- This pin joins the two halves of a small engine's crankshaft and carries the connecting rod's big end.
- Datum: the middle of the rod.
- Crank webs: each 8 mm thick, from 5.5 to 13.5 mm either side of the datum, with a reamed hole of 11.95 mm. The fit alone holds the halves in line.
- Needle cage K12x16x10, centred on the datum; its rollers run directly on the pin.
- Crankcase walls stand 15 mm either side of the datum.
- Load: 3.4 kN from the rod at each firing, up to 11,000 rpm, with oil mist as the only lubricant.
- Needed: 40,000 a year.

The rollers run on the pin itself, so its surface must be as hard as a bearing race, while its core must survive pressing and shock. Case-hardening steel 16MnCr5 gives both: turned, hardened to 60 HRC and ground.

One diameter of 12.00 mm serves the whole length. It is the race in the middle, and has 0.05 mm of interference in each web. With no steps, it can be ground in one setting.

The length is 27 mm, flush with the outer web faces, which leaves 1.5 mm to the crankcase at each end. Chamfers of 0.4 mm lead it into the holes.

The pin is solid. With the rod's load spread over 10 mm and supports at the webs' middles, the bending moment is 1.7 kN × 7 mm = 11.9 N·m. Over 170 mm³ that is 70 MPa.

The part in CadQuery (millimetres):

```python
"""Crank pin."""

import cadquery as cq

web_out = 13.5
crank_pin_d = 12

result = (
    cq.Workplane("XY")
    .circle(crank_pin_d / 2)
    .extrude(web_out, both=True)
    .faces("|Z")
    .edges()
    .chamfer(0.4)
)
```
